A water cannon's barrel tilts on a hollow aluminium spindle, and something on that spindle must meet two fixed screw heads when the motor or the hand knob turns it too far. The heads are 10 mm across and stand 6 mm high on the housing's face, 61 mm from the spindle's axis and 117.6° apart; the barrel needs 93° of swing and must stop within 1° beyond either end. From 7 mm above that face the spindle and the elbow after it, cast in A356 and welded on 12 mm above the face, are 74 mm in diameter, the stalled drive turns with 120 N m, water is everywhere, and 200 robots a year need one each.

A stalled drive presses on a screw head with 120 / 0.061 = 2.0 kN. The lug is cut by laser from 15 mm 6061-T6, which welds to the aluminium spindle.

The thickness also sets the stop angle. Half the lug plus half a head is 12.5 mm, which at 61 mm radius is 11.8°. The heads leave 12.3° each side, so the barrel stops half a degree past its range.

The lug's underside runs 2 mm above the housing, so it catches the upper 4 mm of each head. It reaches out to 67 mm, past the heads' middle. Toward the spindle it rises to 20 mm above the face, for a taller weld, and its lower inner corner is cut away for the spindle's thicker foot.

The top inner corner is rounded, so the foot is 9.4 mm high where it is welded on. Of its height 4 mm lies on the spindle and 5.4 mm on the elbow, so their seam is dressed flush first. On a plain foot, 15 mm wide, bending is 2.0 kN × 24 mm, about 134 MPa. The head also pushes 8.7 mm below the foot's middle, and that twist adds 47 MPa of shear, which makes about 157 MPa in all. Welded 6061 yields at about 110 MPa and the elbow's A356, as cast, at about 85 MPa, so a plain foot is too weak. Both its sides are therefore milled to 45° bevels, which leave a nose 2 mm wide. The weld goes right through, and an 8 mm fillet of weld runs down each side. The foot is then 31 mm wide, and the highest stress in lug and weld, about 60 MPa with the twist, lies in the lug at the fillets' outer edge, below both yields. The program draws the bevels; what fills them, and the fillets, are weld metal. The stop must still be proof-tested at stall.

The part in OpenSCAD (millimetres):

```openscad
// Stop lug. X runs out from the spindle's axis and Y along it, with the housing's face at Y = 90; the thickness lies along Z.

$fn = 96;

WATER_D = 74;
SWIVEL_H = 90;

STOP_R = 61;
EYE_T = 15;  // the lug's thickness, which bears the stalled drive at the stop screws
NOSE_T = 2;  // what the bevels leave of it at the foot; welded right through, with an 8 mm fillet down each side

edge = WATER_D / 2;
foot = SWIVEL_H + 2;
tip = STOP_R + 6;
fall = 8 / (tip - edge);  // slope of the top edge, down towards the tip

back = edge - NOSE_T / 2;
out = (EYE_T + NOSE_T) / 2;

// A circle of radius r that touches the sloping top edge from below.
module top_round(x, r) {
    translate([x, foot + 18 - fall * (x - edge) - r * sqrt(1 + fall * fall)])
        circle(r);
}

module outline() {
    hull() {
        polygon([[edge, foot + 6], [edge + 6, foot], [edge + 6, foot + 6]]);
        translate([tip - 2, foot + 2]) circle(2);
        top_round(tip - 4, 4);
        top_round(edge + 2, 2);
    }
}

difference() {
    translate([0, 0, -EYE_T / 2])
        linear_extrude(EYE_T) outline();

    // the foot's bevels, at 45 degrees
    for (s = [1, -1])
        translate([0, SWIVEL_H + 20, 0])
            rotate([90, 0, 0])
                linear_extrude(20)
                    polygon([[back, 0], [back + out, s * out], [back, s * out]]);
}
```
